We need the foot that ties each side wall of a 6500 kg rock crusher to its foundation, 120 a year. The wall is 1670 long and stands upright, with its lower edge on the sole plane. The foot lies along the wall's outer face, with its underside on that plane.

Three M30 anchors pass through it, 70.25 from the wall's face. The middle one is 835 from the wall's front end and the others are 475 to either side. Two stiffening ribs, 139.7 wide from the wall, will stand on the foot 486 to 513 and 1215 to 1240 from the front end.

Before installation the crusher stands on four posts with heads of 130 diameter, centred under the outer anchor places. Each carries 16 kN. The site is outdoors, and the machine shakes at 275 rpm.

The hardest moment comes before the concrete does. Each post then presses 16 kN up into the foot, 70 mm out from the wall. Over the post head's 130 mm, a 25.4 mm thickness bends at 16 000 × 70 / (130 × 25.4² / 6) = 80 MPa. Half that thickness would see four times as much and yield.

S235 is enough. Flat bar of 139.7 x 25.4 matches the ribs' width, so they stand on it fully and can be welded along both faces. It only needs sawing to 1670 and drilling, then welding to the wall.

The three holes are 33 mm, the usual clearance for M30. They lie within half a millimetre of the bar's centreline and leave about 53 mm of steel outside them for washers. The hole pattern is symmetrical end to end, so the same piece, turned round, serves both walls.

The part in build123d (millimetres):

```python
"""Foot flange.

The origin is the middle of its underside, 835 from the wall's front end.
x runs along the wall, whose outer face lies against the edge at +y.
WALL_IN and ANCHOR_X are counted from the crusher's middle."""

from build123d import *

T25 = 25.4
T32 = 31.75
FRAME_L = 1670
WALL_IN, RIB_W = 340, 139.7
WALL_OUT = WALL_IN + T32
ANCHOR_X, ANCHOR_PITCH, ANCHOR_D = 442, 475, 33  # clearance for M30 anchors
ANCHOR_HOLES = [(k * ANCHOR_PITCH, WALL_OUT + RIB_W / 2 - ANCHOR_X) for k in (-1, 0, 1)]
UP = (Align.CENTER, Align.CENTER, Align.MIN)
DOWN = (Align.CENTER, Align.CENTER, Align.MAX)


def drill(places, d, depth):
    with Locations(*places):
        Cylinder(d / 2, depth, align=DOWN, mode=Mode.SUBTRACT)


length = FRAME_L
width = RIB_W
thickness = T25
holes = [(*at, ANCHOR_D) for at in ANCHOR_HOLES]

with BuildPart() as part:
    Box(length, width, thickness, align=UP)
    for x, y, d in holes:
        drill([(x, y, thickness)], d, thickness)

result = part.part
```
